Backbone of a folding quadcopter; 5,000 a year. Millimetres: x from the midplane, nose toward -y, z up.

- **Battery:** 42 wide, z 30 to 66, slides in from behind to y -44 and may overrun by 1.3.
- **Arm hinges:** middles at (±39, -66, 53.5), upright, and (±34, 37, 50), top leaning 9° forward. Open, the arms point to rotors at (±155, -135) and (±136, 135); from there the front ones swing 112° back and the rear ones 116° forward, and both stop on the frame.
- **Each hinge:** barrel 16 tall, from 8.5 on the cam's side of the middle to 7.5 on the pin's, where a bush's flange adds 0.5; heel radius 5.7; Ø4 pin at one end, Ø9 cam journal at the other. The cam's flange is Ø11.5 with flats 9.2 apart, which face 60° into the arm's swing. Front cams are below, rear ones above.
- **Camera gimbal:** four damper necks Ø5 on a 30 x 30 grid about y -128, from a seat at z 52 to a plate at z 57. The yaw motor, Ø18 at (0, -138), hangs from the plate through the roof; its arm, 11 wide, stops on the frame 25° each way.
- **Boards:** screws 40.5 x 75 about (0, -59), z 71.5; and 35 x 44 about (0, -72), z 32.1. The satellite receiver has two at (±15, 1), z 71.5.
- **Battery's fittings:** plug on a seat at z 53, with screws at (±13.5, -50.3); ejector Ø6 with a Ø7.5 collar, along y at x 0, z 46; two latches, which hook on the frame at y 51.7, x ±17.4 to ±19.4.
- **Fan:** 25 x 25, middle at x 0, z 37, front face at y -106.4.
- **Shells and belly plate:** upper shell's bosses at (±16.5, 17.5), z 70.2; belly screws at x ±24.5, y -97, -52 and -14, z 21; tail screw at (0, 40.5), z 24.
- **Leads:** grommets for holes of Ø4.6 at (±11, -82) and (±26.4, 3); service port 13 x 7 through the right wall at y -83.5, z 33.7.
- **Load:** 5 N upward at each rotor, up to 141 from its hinge.
- Outdoors, dry.

Four hinges, a battery and a gimbal must keep their places on one piece, so I mould it in PA6-GF30 for stiffness.

The body is a channel over the battery, 42.6 mm wide inside for 0.3 mm of play a side, with walls of 1.1 to 1.6 mm, since the draft thins them. A closed tunnel would need a very long core. I leave it open below and tie the walls with five straps, each under a window through which the upper mould half reaches it. Just behind the fan the middle 29 mm stay open, with only a bracket on each wall for the boards' posts.

Each hinge is a fork: a 5.5 mm lug for the cam, a 2.5 mm lug for the pin, and a ribbed web between them whose faces stop the arm. The rotor's 5 N x 141 mm = 0.7 N m enters here, so a shelf along each wall spreads it. Moulded bores wouldn't line up well enough; both are drilled and reamed in line.

The gimbal's roof is 1.5 mm thick, with ribs running back into the walls. Two posts on it end 1.8 mm below the damper plate and catch it in a hard landing.

CAD program (FreeCAD, mm):

```python
"""Frame."""

import math
import FreeCAD as App
import Part
from FreeCAD import Vector

FRONT_HINGE, FRONT_MOTOR = (39, -66, 53.5), (155, -135, 69)  # middle of the hinge, top of the pod
REAR_HINGE, REAR_MOTOR = (34, 37, 50), (136, 135, 57)
REAR_TILT = 9  # the rear hinge leans forward, so that its arm dips under the front one
FRONT_FOLD, REAR_FOLD = 112, 116  # until the arms lie along the body and the rails
YAW_Y = -138
YAW_STOP = 25
DRAFT = 1
LEAST_DRAFT = 0.6
SHUT_OFF = 3
WALL = 1.4
TAIL_Y = 55
BAY_Y = -108
USB_Y = -83.5
USB_SIZE = (13, 7)
PACK_HALF = 21
PACK_Z0 = 30
PACK_Z1 = 66
PACK_Y0 = -44
PACK_R = 3
PLAY, BOND = 0.3, 0.25  # room at each side of what slides, and across what is bonded
HEAD_ROOM = 0.5  # over the battery: the play, and the lid's glue line
TUNNEL_IN, TUNNEL_OUT, TUNNEL_END = PACK_HALF + PLAY, 22.9, TAIL_Y - 0.5
TUNNEL_FLOOR, DECK_Z, DECK_Y = PACK_Z0 - PLAY - WALL, PACK_Z1 + HEAD_ROOM, -37
TUNNEL_TOP = DECK_Z + WALL
LID_Z = PACK_Z1 - PACK_R
BULKHEAD_T = 1.5
OVER_PUSH = 1.3  # past its latches: 0.3 of their play, and 0.25 of scatter each in frame, tray, lid and latch
STOP_Y = PACK_Y0 - OVER_PUSH
EJECTOR_Z = 46
EJECTOR_D = 6
ROOF_Z0, ROOF_Z1, ROOF_RIB = 50.5, 52, (-144, 61)  # y of a rib's tip, z of its root
ROOF_PLAN, BACK_WALL_T, BACK_WALL_Z = [(0, -155, 12), (17, -152, 2), (27.5, -144, 2), (29.3, BAY_Y + 1.6, 0)], 1.6, 24
SHELF_Z, SHELF_PLAN = 64, [(22, -100), (27, -92), (30, -74), (30, -58), (27, -45), (27, -6), (30, -2), (30, 8), (27, 12), (27, 22), (22, 25)]
BAY_SHELF_Z, LEAD_STRAP_Z = 41.4, 57.5
STRAPS = [((-99.6, -91), BAY_SHELF_Z), ((-87, -77), LEAD_STRAP_Z), ((-53.5, -44.5), BAY_SHELF_Z), *((ys, PACK_Z0 - PLAY) for ys in ((-44.4, -38), (-13, -8), (35.5, 45.5)))]
WALL_WINDOWS = [((-54.5, 53), (13, 14)), ((-25.5, 49), (17, 20))]  # (y, z), size: one for a front arm's leads, one for air
PILOT_D, BOSS_D, CLEAR_D = 1.75, 5, 2.4  # for the 2.2 thread-forming screws
COVER_SCREWS, COVER_Z, EAR_T = [(16.5, 17.5), (-16.5, 17.5)], 70.2, 1.6  # driven from below, with the battery out
BELLY_SCREWS, BELLY_POST_TOP = [(x, y) for x in (24.5, -24.5) for y in (-97, -52, -14)], 36
TAIL_SEAT = (0, sum(STRAPS[-1][0]) / 2, 24)
TAIL_PILOT = 5
SEAT_Z = 21
FAN_Z = 37
FAN_SIZE = 25
PLUG_Z = 57
PLUG_SCREW = (13.5, -5)
BOARD_T = 1.6
POWER_AT = (0, -59, 71.5)
POWER_HOLES = (40.5, 75)
FLIGHT_AT = (0, -72, 30.5)
FLIGHT_HOLES = (35, 44)
PHASE_PADS = [(11, -23), (-11, -23), (11, 25), (-11, 25)]
GROMMET_D = 4.6
FRONT_LEAD = (PHASE_PADS[0][0], -82, LEAD_STRAP_Z - WALL / 2)
REAR_LEAD = (26.4, 3, SHELF_Z - WALL / 2)
GNSS_Y = 1
GNSS_SCREW_X = 15
LATCH_X = 15
LATCH_TOP = 71.1
LATCH_TONGUE = (-3, 2)
KEEPER_T = 2.8
KEEPER_Y = TUNNEL_END - KEEPER_T
HEEL_R = 5.7
HEEL_ANGLE = 125
PIN_D = 4
LUG_R, THICK_LUG_R, THIN_LUG, THICK_LUG, WEB_HALF, WEB_T = 5, 7.5, (8, 10.5), (-14.5, -9), 5.2, 2
JOURNAL_D = 9
CAM_FLANGE = (-14, -11)
CAM_FLANGE_D = 11.5
CAM_FLATS = 9.2
CREST_ANGLE = 60
GIMBAL_MOTOR_D = 18
GIMBAL_MOTOR_L = 9.5
SHEET_T = 2
YAW_ARM_W = 11
DAMPER_Y = -128
DAMPER_GRID = (30, 30)
DAMPER_H = 5
DAMPER_NECK = 5
BUMP_STOP, BUMP_GAP = (13.5, -132), 1.8  # two posts catch the damper plate in a landing
YAW_TOP = ROOF_Z1 + DAMPER_H
UP = Vector(0, 0, 1)
DOWN = Vector(0, 0, -1)
LEFT = Vector(1, 0, 0)
AFT = Vector(0, 1, 0)
SIDES = (1, -1)


def turn(axis, angle):
    return App.Placement(Vector(0, 0, 0), App.Rotation(axis, angle))


def grid(size, x=0, y=0):
    return [(x + i * size[0] / 2, y + j * size[1] / 2) for i in SIDES for j in SIDES]


def lean(depth, angle=DRAFT):
    return depth * math.tan(math.radians(angle))


class Corner:
    """One arm: its frames at the hinge."""

    def __init__(self, side, front):
        hinge, motor = (FRONT_HINGE, FRONT_MOTOR) if front else (REAR_HINGE, REAR_MOTOR)
        dx, dy = motor[0] - hinge[0], motor[1] - hinge[1]
        self.front, self.fold = front, FRONT_FOLD if front else REAR_FOLD
        tilt = 0 if front else REAR_TILT
        self.swing = math.degrees(math.atan2(dy / math.cos(math.radians(tilt)), side * dx))
        self.lean = App.Placement(Vector(side * hinge[0], hinge[1], hinge[2]), App.Rotation(LEFT, tilt))
        self.hinge = self.lean * turn(UP, self.swing) * turn(LEFT, 0 if front else 180)
        self.cam = self.hinge * turn(UP, side * CREST_ANGLE)


CORNERS = [Corner(side, front) for front in (True, False) for side in SIDES]
FRONT, REAR = CORNERS[0], CORNERS[2]


def rod(points, way, d, length):
    return [Part.makeCylinder(d / 2, length, Vector(*p), way) for p in points]


def block(xs, ys, zs):
    return Part.makeBox(*(abs(a - b) for a, b in (xs, ys, zs)), Vector(min(xs), min(ys), min(zs)))


def post(points, way, d, length, angle=DRAFT):
    """A boss or a cored hole, which narrows this way; with a negative angle it widens."""
    return [Part.makeCone(d / 2, d / 2 - lean(length, angle), length, Vector(*p), way) for p in points]


def rib(xs, ys, zs, angle=LEAST_DRAFT, axis=2):
    """A block with draft: it has its full size at the first value along the axis, and narrows toward the second."""
    spans = [xs, ys, zs]
    (start, end), us, vs = (spans[(axis + k) % 3] for k in range(3))
    (low, less0), (high, less1) = sorted([(start, 0), (end, lean(abs(end - start), angle))])
    (u0, u1), (v0, v1) = sorted(us), sorted(vs)
    # A wedge narrows along y, so its axes are cycled onto those of the rib
    wedge = Part.makeWedge(v0 + less0, low, u0 + less0, u0 + less1, v0 + less1,
                           v1 - less0, high, u1 - less0, u1 - less1, v1 - less1)
    return wedge.rotated(Vector(0, 0, 0), Vector(1, 1, 1), 120 * (axis - 1))


def at_z(points, z):
    return [(*p, z) for p in points]


def prism(points, way):
    points = [Vector(*p) for p in points]
    return Part.Face(Part.makePolygon(points + points[:1])).extrude(way)


def arched(points, way):
    """A prism whose outline starts with an arc through the first three points."""
    points = [Vector(*p) for p in points]
    arc = Part.Arc(*points[:3]).toShape()
    return Part.Face(Part.Wire([arc, *Part.makePolygon(points[2:] + points[:1]).Edges])).extrude(way)


def pad(xs, ys, zs, radius):
    """A plate with round corners."""
    plate = block(xs, ys, zs)
    thickness = min(e.Length for e in plate.Edges)
    return plate.makeFillet(radius, [e for e in plate.Edges if e.Length < thickness + 1e-6])


def outline(half, z):
    """A face that is symmetric about x = 0, from the corners (x, y, blend) of one half, anticlockwise."""
    corners = [*half, *((-x, y, r) for x, y, r in reversed(half) if x)]
    points, ends = [Vector(x, y, z) for x, y, _ in corners], []
    for k, p in enumerate(points):
        ends.append([p + (q - p) * min(corners[k][2] / (q - p).Length, 0.45) for q in (points[k - 1], points[(k + 1) % len(points)])])
    edges = []
    for k, p in enumerate(points):
        if corners[k][2]:
            curve = Part.BezierCurve()
            curve.setPoles([ends[k][0], p, ends[k][1]])
            edges.append(curve.toShape())
        edges.append(Part.LineSegment(ends[k][1], ends[(k + 1) % len(points)][0]).toShape())
    return Part.Face(Part.Wire(edges))


def fork(corner):
    # The two lugs and the ribbed web of a left hinge; the web's faces are the arm's stops
    flip, wall = 1 if corner.front else -1, TUNNEL_OUT - corner.lean.Base.x
    relief, root, flare = math.radians(corner.fold / 2 - (180 - HEEL_ANGLE)), wall - 0.5, lean(-wall)
    ridge = -HEEL_R / math.cos(relief)
    edge = ridge - WEB_HALF * math.tan(relief)
    swung = turn(UP, corner.swing + flip * corner.fold / 2)
    face = [swung.multVec(Vector(x, y, 0)) for x, y in ((edge, -WEB_HALF), (ridge, 0), (edge, WEB_HALF))]
    web = [(root, face[0].y - flare), *((p.x, p.y) for p in face), (root, face[-1].y + flare)]
    part = prism(at_z(web, flip * THICK_LUG[0]), Vector(0, 0, flip * (THIN_LUG[1] - THICK_LUG[0])))
    part = part.cut(rod([(0, 0, flip * THICK_LUG[1])], Vector(0, 0, flip), 2 * (HEEL_R + 0.4), THIN_LUG[0] - THICK_LUG[1]))
    for zs in ((-8.5, -1.5), (0.5, 7.5)):
        part = part.cut(rib((0, wall), (face[0].y + WEB_T, face[-1].y - WEB_T), [flip * z for z in zs], DRAFT, axis=0))
    for r, (low, high) in ((THICK_LUG_R, THICK_LUG), (LUG_R, THIN_LUG)):
        lug = [(0, -r), (r, 0), (0, r), (root, r + flare), (root, -r - flare)]
        part = part.fuse(arched(at_z(lug, flip * low), Vector(0, 0, flip * (high - low))))
    return part.removeSplitter().transformed(corner.lean.toMatrix())


def cam_pocket(corner):
    # Keys the fixed cam's flange; its ends have the draft that a leaning hinge needs
    depth = CAM_FLANGE[1] - THICK_LUG[0] + 1
    part = post([(0, 0, CAM_FLANGE[1])], DOWN, CAM_FLANGE_D + PLAY, depth, angle=-REAR_TILT - LEAST_DRAFT)[0]
    part = part.common(rib((-CAM_FLATS / 2 - 0.05, CAM_FLATS / 2 + 0.05), (-10, 10), (CAM_FLANGE[1], CAM_FLANGE[1] - depth), -SHUT_OFF))
    return part.transformed(corner.cam.toMatrix())


def strap_wells(half, sink):
    """The room over each strap, down to this far under its top."""
    wells = []
    for (start, end), z in STRAPS:
        flare = lean(80 - z, SHUT_OFF)
        low = [(start, z - sink), (end, z - sink)] if sink > 0 else []
        section = [*low, (end, z), (end + flare, 80), (start - flare, 80), (start, z)]
        wells.append(prism([(-half, y, h) for y, h in section], LEFT * (2 * half)))
    return wells


def wall_windows():
    return [pad((TUNNEL_IN - 0.5, TUNNEL_IN + 2), (y - w / 2, y + w / 2), (z - h / 2, z + h / 2), 3) for (y, z), (w, h) in WALL_WINDOWS]


def frame_moulding():
    # A channel over the battery, with the four forks, the gimbal's roof and the posts of the boards
    left = lambda points: [p for p in points if p[0] > 0]
    back, plug_seat, stop = BAY_Y + BACK_WALL_T, PLUG_Z - 4, STOP_Y + lean(LID_Z - BAY_SHELF_Z, LEAST_DRAFT)
    across = lambda points, start, end: prism([(x, start, z) for x, z in points], AFT * (end - start))
    sideways = lambda points: prism([(0, y, z) for y, z in points], LEFT * 30)

    room = across([(0, 20), (TUNNEL_IN + lean(DECK_Z - 20, LEAST_DRAFT), 20), (TUNNEL_IN, DECK_Z), (0, DECK_Z)], BAY_Y, TAIL_Y)
    room = room.cut(strap_wells(30, WALL))
    wells = across([(0, 20), (TUNNEL_IN, 20), (TUNNEL_IN, PACK_Z0 - PLAY), (TUNNEL_IN + lean(80 - PACK_Z0, LEAST_DRAFT), 80), (0, 80)], BAY_Y, TAIL_Y)
    wells = [wells.common(well) for well in strap_wells(30, 0)]

    section = [(0, TUNNEL_FLOOR), (TUNNEL_OUT - 0.1, TUNNEL_FLOOR), (TUNNEL_OUT, BELLY_POST_TOP), (TUNNEL_OUT, SHELF_Z), (TUNNEL_OUT - 0.1, TUNNEL_TOP), (0, TUNNEL_TOP)]
    part = across(section, back - 0.5, TUNNEL_END)
    part = part.cut(sideways([(BAY_Y, SHELF_Z), (DECK_Y - 5, SHELF_Z), (DECK_Y, TUNNEL_TOP), (BAY_Y, TUNNEL_TOP)]))
    part = part.cut(room)
    part = part.cut(wells)
    part = part.cut(block((0, TUNNEL_IN), (stop, PACK_Y0), (PACK_Z0, LID_Z)))
    part = part.cut(block((0, FAN_SIZE / 2 + 2), (back, STRAPS[0][0][1] + 1), (20, LID_Z)))
    part = part.cut(pad((-14, 14), (-33, -19), (DECK_Z, TUNNEL_TOP), 3))

    # A shelf along each wall spreads the moments of the arms' stops
    shelf = prism(at_z(SHELF_PLAN, SHELF_Z), DOWN * 2)
    under = [(x, SHELF_Z - WALL + lean(x - REAR_LEAD[0])) for x in (20, 32)]
    shelf = shelf.common(across([*under, (32, SHELF_Z + 1), (20, SHELF_Z + 1)], BAY_Y, TAIL_Y))
    part = part.fuse(shelf)
    part = part.cut(wall_windows())
    for corner in (FRONT, REAR):
        part = part.fuse(fork(corner))
        part = part.cut(cam_pocket(corner))
    part = part.cut(rib((TUNNEL_OUT + 1.5, FRONT_HINGE[0] - THICK_LUG_R), (FRONT_HINGE[1] - 5.5, FRONT_HINGE[1] + 5.5), [FRONT_HINGE[2] + z for z in (THICK_LUG[0], CAM_FLANGE[1])], DRAFT))

    # Gimbal bay: the roof with its rib, stops and holes, and the back wall with the fan's grille and guide
    part = part.fuse(outline(ROOF_PLAN, ROOF_Z0).extrude(UP * (ROOF_Z1 - ROOF_Z0)))
    gusset = rib((TUNNEL_IN + 0.1, TUNNEL_OUT), (ROOF_RIB[0], back + 1), (ROOF_Z1, ROOF_RIB[1]), DRAFT)
    gusset = gusset.common(sideways([(ROOF_RIB[0], ROOF_Z1), (back - 0.4, ROOF_Z1), (back - 0.4, ROOF_RIB[1]), (ROOF_RIB[0], ROOF_Z1 + 1)]))
    part = part.fuse(gusset)
    part = part.fuse(rib((-1, ROOF_PLAN[-1][0] - 0.2), (BAY_Y, back), (ROOF_Z0, BACK_WALL_Z)))
    for x, top in ((2, 11), (6, 10), (10, 7)):
        part = part.cut(rib((x - 1.35, x + 1.35), (BAY_Y - 1, back + 1), (BACK_WALL_Z, FAN_Z + top)))
    part = part.fuse(rib((FAN_SIZE / 2 + 0.1, FAN_SIZE / 2 + 1.6), (BAY_Y + 0.5, back + 3), (ROOF_Z1, FAN_Z - 5)))
    part = part.fuse(post([(*BUMP_STOP, ROOF_Z1)], UP, 3, DAMPER_H - BUMP_GAP))
    yaw_stop = block((YAW_ARM_W / 2, YAW_ARM_W / 2 + 2.4), (13, 18), (YAW_TOP - GIMBAL_MOTOR_L - SHEET_T, ROOF_Z0))  # the yaw arm's stop
    part = part.fuse(yaw_stop.transformed(App.Placement(Vector(0, YAW_Y, 0), App.Rotation(UP, -YAW_STOP)).toMatrix()))
    part = part.cut(rod(at_z(left(grid(DAMPER_GRID, 0, DAMPER_Y)), ROOF_Z0), UP, DAMPER_NECK, 2))

    # The battery's stop, with the seat of its plug and the saddle of the ejector; the keeper of a latch
    part = part.fuse(rib((-1, TUNNEL_IN + 0.7), (stop - BULKHEAD_T, stop), (BAY_SHELF_Z, plug_seat)))
    part = part.fuse(rib((-1, EJECTOR_D / 2 + 2.2), (STOP_Y - 6, stop - 1), (BAY_SHELF_Z, EJECTOR_Z + 1)))
    for d, length in ((EJECTOR_D + BOND, 7), (EJECTOR_D + 1.5 + BOND, stop - STOP_Y + 1)):
        slot = [(-d / 2, 0), (0, -d / 2), (d / 2, 0), (d / 2, 10), (-d / 2, 10)]
        part = part.cut(arched([(x, stop, EJECTOR_Z + z) for x, z in slot], AFT * -length))
    part = part.cut(block((0, (EJECTOR_D + 1.5 + BOND) / 2), (stop - BULKHEAD_T, stop), (EJECTOR_Z + 1, plug_seat)))
    part = part.fuse(block((LATCH_X + LATCH_TONGUE[1] + 0.4, TUNNEL_IN), (KEEPER_Y, TUNNEL_END), (TUNNEL_TOP, LATCH_TOP - 0.2)))

    # Posts: each with the point where its screw enters, the way in, and its length
    front_post, rear_post = sorted(at_z(left(grid(POWER_HOLES, *POWER_AT[:2])), POWER_AT[2]), key=lambda p: p[1])
    for points, way, length in (([front_post], DOWN, POWER_AT[2] - BAY_SHELF_Z), ([rear_post, (GNSS_SCREW_X, GNSS_Y, POWER_AT[2])], DOWN, POWER_AT[2] - TUNNEL_TOP),
                                (at_z(left(grid(FLIGHT_HOLES, *FLIGHT_AT[:2])), FLIGHT_AT[2] + BOARD_T), UP, BAY_SHELF_Z - WALL - FLIGHT_AT[2] - BOARD_T),
                                ([(PLUG_SCREW[0], STOP_Y + PLUG_SCREW[1], plug_seat)], DOWN, plug_seat - BAY_SHELF_Z), (at_z(left(BELLY_SCREWS), SEAT_Z), UP, BELLY_POST_TOP - SEAT_Z)):
        part = part.fuse(post(points, way, BOSS_D, length, angle=-LEAST_DRAFT))
        part = part.cut(rod(points, way, PILOT_D, 6))
    part = part.fuse(post([(*COVER_SCREWS[0], TUNNEL_TOP)], UP, BOSS_D + 2.6, COVER_Z - TUNNEL_TOP, angle=SHUT_OFF))
    part = part.cut(rod([(*COVER_SCREWS[0], COVER_Z - EAR_T)], DOWN, BOSS_D - 0.2, 3))
    part = part.cut(rod([(*COVER_SCREWS[0], COVER_Z)], DOWN, CLEAR_D + 0.2, 3))
    part = part.cut(rod([(x, y, z - 1) for x, y, z in (FRONT_LEAD, REAR_LEAD)], UP, GROMMET_D, 2))

    # The left half and its mirror image
    part = part.cut(block((-100, 0), (-200, 100), (0, 100)))
    part = part.fuse(part.mirror(Vector(0, 0, 0), LEFT)).removeSplitter()
    part = part.cut(rod([(0, YAW_Y, ROOF_Z0)], UP, GIMBAL_MOTOR_D + 4, 2))
    part = part.fuse(post([TAIL_SEAT], UP, BOSS_D, TUNNEL_FLOOR - TAIL_SEAT[2], angle=-LEAST_DRAFT))
    part = part.cut(rod([TAIL_SEAT], UP, PILOT_D, TAIL_PILOT))
    return part.cut(rib((-TUNNEL_OUT - 1, -TUNNEL_IN + 1), (USB_Y - USB_SIZE[0] / 2, USB_Y + USB_SIZE[0] / 2), (TUNNEL_FLOOR - 1, FLIGHT_AT[2] + 3.2 + USB_SIZE[1] / 2), DRAFT))


# Both bores of each hinge are drilled and reamed in line
part = frame_moulding()
for corner in CORNERS:
    way = corner.cam.Rotation.multVec(UP)
    part = part.cut(rod([corner.cam.multVec(Vector(0, 0, CAM_FLANGE[1]))], way, JOURNAL_D, THICK_LUG[1] - CAM_FLANGE[1]))
    part = part.cut(rod([corner.cam.multVec(Vector(0, 0, THIN_LUG[0]))], way, PIN_D, THIN_LUG[1] - THIN_LUG[0]))

result = part
Part.show(result)
```
